Behind the batteries of a walk-behind glass lifter, a wall on each side closes the body and carries the counterweight tail. We need 300 a year, half for each side.

Heights are from the floor, widths from the machine's middle. The wall leans back 9°.

- Inner edge: the mast's side, at 55.
- Foot: level with the underside of the frame rail, at 135. The rail's outer face is at 330.
- Covers, inside: flat at 875 high out to 145, then falling to 820 at 328, then straight down.
- On the back, a tail plate butts from 78 to 90 out and 435 to 700 high. It brings 3.5 kN down, centred 400 behind the wall.
- Left: eight 12 mm hoses pass through, 226 to 280 out, in rows at 743 and 767.
- Right: two 10 mm tubes pass at 136 and 164 out, 755 high.

The tail's 1.4 kN m arrives as push and pull over 265 mm of height, about 7.9 kN on each half. It has only 29 mm to travel sideways to the mast. Over half the height, 10 mm plate sees 7,900 × 29 / 2,208 = 104 MPa on average, so S355 of that thickness is enough.

The wall is a flat laser-cut blank. With no bends and no countersinks, one pattern serves both sides when it is turned over.

That decides the window too. It is 176 × 60 mm, centred 210 out and 755 high, and takes the hoses on the left or the tubes on the right. The lines keep at least 9 mm from its edge, which leaves room for an edge rubber. Its corners have a 12 mm radius.

Because of the lean, the blank is (874 − 135) / cos 9° = 748 mm tall. The outline stays 1 mm inside the covers' top and side, and 2 mm at the shoulder.

The part in CadQuery (millimetres):

```python
"""Bulkhead, drawn flat: x runs outward from the machine's middle, y up the slope from the foot, which lies 135 above the floor."""

import math
import cadquery as cq

SKIN = 2
BODY_HALF = 330
RAIL_H = 120
RAIL_TOP = 255
RAIL_BOTTOM = RAIL_TOP - RAIL_H
NOSE_X = -246
BULK_LEAN = 9
BULK_T = 10
HOSE_WINDOW = (210, 755, 176, 60)
MAST_HALF = 55
RIDGE = [(NOSE_X, 484), (-89, 640), (338, 875), (590, 875)]
DECK = RIDGE[-1][1]
RIDGE_HALF = 145
EAVES_DROP = 55
INSIDE_HALF = BODY_HALF - SKIN


def up(z):
    return (z - RAIL_BOTTOM) / math.cos(math.radians(BULK_LEAN))


y, z, wide, high = HOSE_WINDOW
window = (
    cq.Workplane("XY", origin=(y, up(z), 0))
    .rect(wide, high)
    .extrude(BULK_T)
    .edges("|Z")
    .fillet(12)
)
bulkhead = (
    cq.Workplane("XY")
    .polyline([
        (MAST_HALF, 0),
        (INSIDE_HALF - 1, 0),
        (INSIDE_HALF - 1, up(DECK - EAVES_DROP - 2)),
        (RIDGE_HALF, up(DECK - 1)),
        (MAST_HALF, up(DECK - 1)),
    ])
    .close()
    .extrude(BULK_T)
    .cut(window)
)

result = bulkhead
```
